The shaft of a servo motor passes 16 Nm at up to 3,500 rpm to a belt that pulls with 900 N, 35 mm in front of the mounting face, and takes 200 N of thrust; 2,500 are made a year. From that face, rearward positive, its 32 k6 end runs from -65 to -5 mm with a 10 x 8 x 50 key and an M12 centre thread, a 40 mm lip seal sits from -1.5 to 5.5, a fixed 6208 bearing starts at 9, and a floating 6205 at 122. Between them a keyed rotor core of 40 mm bore sits from 67 to 109 with a 2.5 mm ring at each end, and behind them come a keyed sensor hub of 14 mm bore from 152, clamped by an M10 x 1 nut on a seat at 169, and an 8 mm encoder stub to 189.

Everything has to slide on from one end or the other, so the shaft steps down both ways from a 47 mm collar between 27 and 64.5 mm. The front bearing rests on the collar's front, with a circlip groove before it. The core and its rings rest on the collar's rear, with a second groove behind them.

The standard shaft end sets the strength. The belt bends it with 900 N x 30 mm = 27 Nm at the shoulder, which is 8.4 MPa in 32 mm. C45 has ample reserve, and it can be hardened locally where the seal's lip runs.

It is turned from each end and then ground on the journals, to k5 for both bearings. That takes a centre in both ends, and a plain encoder stub would leave the tail without one. So the stub's end face has a 60 degree centre hole, drilled 2 mm and 4.25 mm wide at its mouth, with 1.4 mm of flat face left round it; at the drive end the mouth of the M12 thread is the centre. The core's seat is 40.06 mm for a shrink fit. The three keyways lie in line, so that the poles of the rotor and of the sensor hub can be set to the same angle.

The part in OpenSCAD (millimetres):

```openscad
// Shaft.

$fn = 192;

eps = 0.01;

PRESS = 0.06;
LEAD_IN = 0.5;
TAP_DRILL = 10.2;  // M12
PILOT_H = 4;
FRONT_BEARING = [40, 80, 18];  // 6208, the fixed bearing
FRONT_BEARING_AT = 9;
FRONT_BEARING_END = FRONT_BEARING_AT + FRONT_BEARING[2];
STACK_AT = 68;
SHEET = 0.5;
SHEETS = 80;
STACK_L = SHEET * SHEETS;
STACK_MID = STACK_AT + STACK_L / 2;
TILE_ROWS = 3;
TILE_L = 13.8;
ROW_L = TILE_L + 0.2;  // tiles vary by 0.1
KEYS_AT = 90;  // all three keyways lie in line; there a north pole begins on the rotor and on both magnet rings of the sensor hub
CORE_BORE = 40;
CORE_L = TILE_ROWS * ROW_L;
CORE_KEY = [5, 5, 40];
CORE_KEYWAY = 3;
CORE_AT = STACK_MID - CORE_L / 2;
BALANCE_T = 2.5;
SHAFT_END_D = 32;
SHAFT_END_L = 60;
SHOULDER_AT = -PILOT_H - 1;  // a pulley's hub on the shoulder clears by 1 the flange's centring ring, which stands PILOT_H proud of the mounting face
SHAFT_TIP = SHOULDER_AT - SHAFT_END_L;
DRIVE_KEY = [10, 8, 50];
DRIVE_KEY_AT = SHAFT_TIP + SHAFT_END_L / 2;
DRIVE_KEYWAY = 5;
CENTRE_THREAD = 28;
CENTRE_DRILL = 36;
CIRCLIP = [37.5, 1.75, 1.85];  // DIN 471 for 40: groove diameter, thickness, groove width
COLLAR_D = 47;
REAR_COLLAR_D = 31;
TAIL_D = 22;
JOURNAL_GRIP = 0.01;  // k5 at the bearings, k6 at the shaft end
REAR_BEARING = [25, 52, 15];  // 6205, floating
REAR_BEARING_AT = 122;
HUB_BORE = 14;
HUB_PLAY = 0.04;
HUB_AT = 152;
HUB_KEY = [5, 5, 12];
HUB_KEY_AT = 160.5;
HUB_KEYWAY = 3;
NUT_SEAT = 169;
NUT_D = 10;
THREAD_END = 184.5;
STUB_D = 8;  // takes the coupling of an added encoder
STUB_END = 189;
STUB_CENTRE_D = 2;  // holds the tail for turning and grinding
STUB_CENTRE_MOUTH_D = 4.25;
STUB_CENTRE_DEPTH = 4.4;

SHAFT_CLIP_AT = FRONT_BEARING_AT - CIRCLIP[2];
COLLAR_END = CORE_AT - BALANCE_T;
CORE_CLIP_AT = CORE_AT + CORE_L + BALANCE_T + 0.1;
CORE_SEAT_END = CORE_CLIP_AT + CIRCLIP[2] + 3.8;
REAR_JOURNAL_END = REAR_BEARING_AT + REAR_BEARING[2] + 1;

// diameter, start, end
DRIVE_STEPS = [
    [SHAFT_END_D + JOURNAL_GRIP, SHAFT_TIP, SHOULDER_AT],
    [FRONT_BEARING[0] + JOURNAL_GRIP, SHOULDER_AT, FRONT_BEARING_END],
    [COLLAR_D, FRONT_BEARING_END, COLLAR_END],
];
TAIL_STEPS = [
    [STUB_D, STUB_END, THREAD_END],
    [NUT_D, THREAD_END, NUT_SEAT - 0.5],
    [HUB_BORE - HUB_PLAY, NUT_SEAT - 0.5, HUB_AT],
    [TAIL_D, HUB_AT, REAR_JOURNAL_END],
    [REAR_BEARING[0] + JOURNAL_GRIP, REAR_JOURNAL_END, REAR_BEARING_AT],
    [REAR_COLLAR_D, REAR_BEARING_AT, CORE_SEAT_END],
    [CORE_BORE + PRESS, CORE_SEAT_END, COLLAR_END],
];
THREAD_RELIEF = [NUT_D - 1.6, NUT_SEAT - 0.5, NUT_SEAT + 1];

// The profile of steps that rise one after another, each with a lead-in.
function stepped(steps) = [
    for (s = steps)
        let (r = s[0] / 2, lead = sign(s[2] - s[1]) * LEAD_IN)
            each [[r - LEAD_IN, s[1]], [r, s[1] + lead], [r, s[2]]]
];

function reversed(points) = [for (i = [len(points) - 1 : -1 : 0]) points[i]];

module blank() {
    rotate_extrude()
        polygon(concat(
            [[0, SHAFT_TIP]],
            stepped(DRIVE_STEPS),
            reversed(stepped(TAIL_STEPS)),
            [[0, STUB_END]]
        ));
}

module groove(bore, start, end) {
    rotate_extrude()
        translate([bore / 2, start])
            square([COLLAR_D / 2 + 1 - bore / 2, end - start]);
}

// A hole up from z = 0 with a 60 degree countersink.
module centre_hole(d, mouth_d, depth) {
    rotate_extrude()
        polygon([
            [0, -eps],
            [mouth_d / 2 + eps * tan(30), -eps],
            [d / 2, (mouth_d - d) / 2 / tan(30)],
            [d / 2, depth],
            [0, depth],
        ]);
}

// A round-ended keyway along the shaft; key is width, height, length.
module keyway(diameter, key, middle, depth) {
    rotate([0, 0, KEYS_AT - 90])
        translate([0, diameter / 2 - depth, middle])
            rotate([-90, 0, 0])
                linear_extrude(key[1])
                    hull()
                        for (side = [-1, 1])
                            translate([0, side * (key[2] - key[0]) / 2])
                                circle(d = key[0]);
}

difference() {
    blank();

    for (z = [SHAFT_CLIP_AT, CORE_CLIP_AT])
        groove(CIRCLIP[0], z, z + CIRCLIP[2]);
    groove(THREAD_RELIEF[0], THREAD_RELIEF[1], THREAD_RELIEF[2]);

    translate([0, 0, SHAFT_TIP]) {
        centre_hole(12, 15, CENTRE_THREAD);
        translate([0, 0, -eps])
            cylinder(d = TAP_DRILL, h = CENTRE_DRILL + eps);
    }
    translate([0, 0, STUB_END])
        mirror([0, 0, 1])
            centre_hole(STUB_CENTRE_D, STUB_CENTRE_MOUTH_D, STUB_CENTRE_DEPTH);

    keyway(SHAFT_END_D, DRIVE_KEY, DRIVE_KEY_AT, DRIVE_KEYWAY);
    keyway(CORE_BORE, CORE_KEY, STACK_MID, CORE_KEYWAY);
    keyway(HUB_BORE, HUB_KEY, HUB_KEY_AT, HUB_KEYWAY);
}
```
